We need the shelf that carries a painting robot inside its welded steel pedestal. Datum: the robot's waist axis and the plane its foot stands on.

- The side walls' inner faces are at y = ±249 mm and the front wall's at x = 259. Keep everything behind x = -250 free for cable plugs.
- Four legs stand under it along the side walls.
- The foot is 388 mm square, plus a box behind it to x = -222, with four M16 bolts on a 350 mm square, driven from above. Two 12 mm dowels at (0, ±178) reach 15 mm down.
- A round cover, 318 mm across, is screwed under the robot's base and goes down through the shelf with it.

An emergency stop tips the robot with 3200 N m. The foot needs a seat flat to 0.1 mm. Spilt fluid must not collect. 200 a year.

The shelf joins a welded steel box, so it is S235 plate, 30 mm thick, plasma-cut to 499 × 498 mm and welded in. Welding would spoil a finished seat. The seat is therefore faced 3 mm deep afterwards, reamed in the same set-up and then tapped.

The faced field leaves 10 mm round the foot at the front and sides and runs out over the rear edge, so fluid can leave there. Four 9 mm holes drain the higher border.

The tipping moment pulls each of two bolts with 3200 / (2 × 0.35) = 4.6 kN. They reach 20 mm, 1.25 diameters, into threads in the plate itself, so nobody has to hold nuts underneath.

The 330 mm opening clears the cover by 6 mm all round. That leaves 7 mm of steel between the opening and each dowel hole, which is the narrowest place. The dowel holes are blind, so the pins cannot drop through.

The part in FreeCAD (millimetres):

```python
"""Deck. z = 0 is its underside; the robot's foot stands at z = 27."""

import FreeCAD as App
import Part
from FreeCAD import Vector

CLEARANCE = {3: 3.4, 4: 4.5, 5: 5.5, 6: 6.6, 8: 9, 10: 11, 12: 13.5, 16: 17.5, 20: 22}
DOWN = Vector(0, 0, -1)


def corners(w, h, z, x=0, y=0):
    return [Vector(x + i * w / 2, y + j * h / 2, z) for i in (-1, 1) for j in (-1, 1)]


def drilled(points, d, depth):
    return [Part.makeCylinder(d / 2, depth, p, DOWN) for p in points]


def reamed(points, d, depth):
    """A blind reamed hole is drilled deeper than it is finished."""
    return drilled(points, d, depth) + drilled(points, d - 0.2, depth + 1)


PED_FRONT = 265
PED_W = 510
WALL_T = 6
DECK_T, DECK_BACK, DECK_HOLE = 30, -240, 330
DECK_SEAT, DECK_FIELD, DECK_FIELD_R = 27, 204, 10  # in the welded pedestal the robot's seat is faced flat to 0.1, reamed and tapped
DECK_DRAINS = drilled(corners(400, 456, DECK_T, -20), CLEARANCE[8], DECK_T + 1)  # beside the seat
INSIDE_W = PED_W - 2 * WALL_T
FOOT_BOLTS = 350
DECK_THREADS = drilled(corners(FOOT_BOLTS, FOOT_BOLTS, DECK_SEAT), 16, DECK_SEAT + 1)
FOOT_DOWEL = (12, 30)  # one dowel is round; the other is relieved, and only clocks the foot
DECK_DOWELS = reamed([Vector(0, s * 178, DECK_SEAT) for s in (-1, 1)], FOOT_DOWEL[0], FOOT_DOWEL[1] / 2)


def deck_field():
    """The robot's seat; it runs out over the deck's rear edge."""
    back = DECK_BACK - DECK_FIELD_R
    depth = DECK_T - DECK_SEAT
    field = Part.makeBox(DECK_FIELD - back, 2 * DECK_FIELD, depth, Vector(back, -DECK_FIELD, DECK_SEAT))
    front = [e for e in field.Edges if abs(e.Length - depth) < 1e-6 and e.CenterOfMass.x > 0]
    return field.makeFillet(DECK_FIELD_R, front)


deck = Part.makeBox(PED_FRONT - WALL_T - DECK_BACK, INSIDE_W, DECK_T, Vector(DECK_BACK, -INSIDE_W / 2, 0))
deck = deck.cut(Part.makeCylinder(DECK_HOLE / 2, DECK_T + 2, Vector(0, 0, -1)))
deck = deck.cut(deck_field())
for hole in DECK_THREADS + DECK_DOWELS + DECK_DRAINS:
    deck = deck.cut(hole)

result = deck
Part.show(result)
```
